219 of these sheets, stacked 76.65 mm long, form the core of an eight-pole servo rotor that starts and stops often and must be light. The core is pressed on a straight-knurled shaft 20.03 mm across and carries eight flat-backed magnets around it, each 11.6 mm wide and 3.3 mm high, under a band with a 38.4 mm bore that needs 0.1 mm for glue. It passes on 11.1 Nm at peak and turns at up to 5000 rpm in three equal packs, each set 5° from the next; the yearly need is 1,095,000 sheets.

More than a million sheets a year means a progressive die. The length and count give 0.35 mm, and M270-35A comes in that thickness with an insulating bonding varnish, so the packs need only baking.

The magnets' flat backs make the outline an octagon. Its size follows from the band: 19.2 - 0.1 - 3.3 = 15.8 mm from axis to flat, or 31.6 mm across. A nib 0.9 mm wide at each corner spaces the magnets for gluing, with about 0.26 mm of play on each side. The nibs end at 17.6 mm radius, clear of the band.

Eight 3.8 mm holes take 91 mm² of steel out. They lie under the middles of the magnets, where the least flux runs round the core. The 20 mm bore has no key: the knurl carries the torque, and one sheet serves all three pack angles.

The part in CadQuery (millimetres):

```python
"""Rotor lamination."""

import math
import cadquery as cq

SHEET_T = 0.35
POLES = 8
CORE_AF = 31.6
CORE_BORE = 20
CORE_HOLE_D, CORE_HOLE_R, NIB_W, NIB_R = 3.8, 13, 0.9, 17.6


def polar(r, angle):
    return r * math.cos(math.radians(angle)), r * math.sin(math.radians(angle))


def rotor_blank():
    """An octagon with a nib at each corner, which sets the magnets apart."""
    corner = CORE_AF / 2 / math.cos(math.pi / POLES)
    angles = [360 / POLES * (k + 0.5) for k in range(POLES)]
    blank = (
        cq.Workplane("XY")
        .polyline([polar(corner, angle) for angle in angles])
        .close()
        .extrude(SHEET_T)
    )
    nib = (
        cq.Workplane("XY")
        .box(NIB_R - CORE_HOLE_R, NIB_W, SHEET_T, centered=(False, True, False))
        .translate((CORE_HOLE_R, 0, 0))
        .edges("|Z and >X")
        .fillet(0.2)
    )
    for angle in angles:
        blank = blank.union(nib.rotate((0, 0, 0), (0, 0, 1), angle))
    return blank


bore = cq.Workplane("XY").circle(CORE_BORE / 2).extrude(SHEET_T)
holes = (
    cq.Workplane("XY")
    .polarArray(CORE_HOLE_R, 0, 360, POLES)
    .circle(CORE_HOLE_D / 2)
    .extrude(SHEET_T)
)

result = rotor_blank().cut(bore).cut(holes)
```
